- What it does: carries the torque of a strain wave gear out to a robot's torso, 40 N m rated and 82 N m peak.
- Measured from the face that the torso's plate sits on (z = 0, inward positive):
  - plate: 8 mm pilot bore, eight M4 screws on a 32 mm circle;
  - lip seal for a 45 mm shaft, from z = 1.5 to 5.5;
  - crossed roller bearing, bore 40 mm, from z = 8 to 18;
  - a 3 mm clamp ring on the bearing's inner ring, then the gear's flexible cup from z = 21. Both have a 16 mm bore and eight M4 screws on a 24 mm circle.
- The inner ring must be clamped without play.
- Greased inside. Yearly need: 2.

A seal lip runs on this piece and sixteen M4 threads end in it, so I turn it from C45 steel and not aluminium.

The 45 mm seal surface ends at z = 8 and forms a 2.5 mm shoulder for the bearing's inner ring. The 40 mm seat stops at z = 17.9, 0.1 mm short of the bearing's end, so the clamp ring presses the ring and not the hub. A 15.97 mm nose centres clamp ring and cup, and a 7.97 mm pilot, 3 mm long, centres the plate.

The two screw circles are only 4 mm apart in radius, and their drilled holes overlap in depth by 1.3 mm. In line, 0.7 mm would remain between them. Turned by 22.5°, they keep 3.4 mm. At peak torque each cup screw's share is 82 / 0.012 / 8 = 850 N, to be held by clamping friction. At a friction of 0.15 that takes 850 / 0.15 = 5.7 kN of preload a screw. An M4 of class 12.9 gives about 7 kN, one of class 8.8 only about 4 kN, so the cup screws must be 12.9, and the faces they clamp free of grease. The plate's screws sit on the wider circle and need 82 / 0.016 / 8 / 0.15 = 4.3 kN each. That is still more than class 8.8 gives, so they must be 12.9 too, and their faces as clean.

CAD program (FreeCAD, mm):

```python
"""Gear hub 20."""

import math
import FreeCAD as App
import Part
from FreeCAD import Vector

PITCH = {4: 0.7}
CORE = {4: 3.3}
LEAD_IN = 0.4
SLIP = 0.03
CUP_BORE, OUT_CIRCLE, OUT_N, OUT_M = 16, 24, 8, 4
BEARING_BORE, BEARING_WIDTH = 40, 10
SEAL = 45
LINK_CIRCLE = 32
BEARING_Z = 8
CLAMP_T, CLAMP_GAP = 3, 0.1  # the gap lets the clamp ring press the bearing's inner ring
LINK_PILOT, LINK_PILOT_H = 8, 3
UP, DOWN = Vector(0, 0, 1), Vector(0, 0, -1)


def sin(angle):
    return math.sin(math.radians(angle))


def cos(angle):
    return math.cos(math.radians(angle))


def section(*corners):
    """Half section of a turned piece, from corners (diameter, z) or (diameter, z, chamfer)."""
    at, points = [Vector(c[0] / 2, 0, c[1]) for c in corners], []
    for k, corner in enumerate(corners):
        sides = (at[k - 1], at[(k + 1) % len(at)])
        points += [at[k] + (other - at[k]).normalize() * corner[2] for other in sides] if len(corner) > 2 else [at[k]]
    return Part.Face(Part.makePolygon(points + points[:1]))


def ring(d, count, z=0, start=0):
    return [Vector(d / 2 * cos(a), d / 2 * sin(a), z) for a in (start + 360 * k / count for k in range(count))]


def drill(body, places, d, depth, direction):
    return body.cut([Part.makeCylinder(d / 2, depth, at, direction) for at in places])


def tap(body, places, m, depth, direction):
    body = drill(body, places, m, depth, direction)
    return drill(body, places, CORE[m], depth + 3 * PITCH[m], direction)


end = BEARING_Z + BEARING_WIDTH - CLAMP_GAP
nose = BEARING_Z + BEARING_WIDTH + CLAMP_T + 2.5

profile = section((0, -LINK_PILOT_H), (LINK_PILOT - SLIP, -LINK_PILOT_H, LEAD_IN), (LINK_PILOT - SLIP, 0), (SEAL, 0, LEAD_IN), (SEAL, BEARING_Z, LEAD_IN),
                  (BEARING_BORE, BEARING_Z), (BEARING_BORE, end, LEAD_IN), (CUP_BORE - SLIP, end), (CUP_BORE - SLIP, nose, LEAD_IN), (0, nose))
hub = profile.revolve(Vector(0, 0, 0), Vector(0, 0, 1), 360)
hub = tap(hub, ring(LINK_CIRCLE, OUT_N), OUT_M, 2 * OUT_M, UP)
hub = tap(hub, ring(OUT_CIRCLE, OUT_N, end, 180 / OUT_N), OUT_M, 7, DOWN)

result = hub
Part.show(result)
```
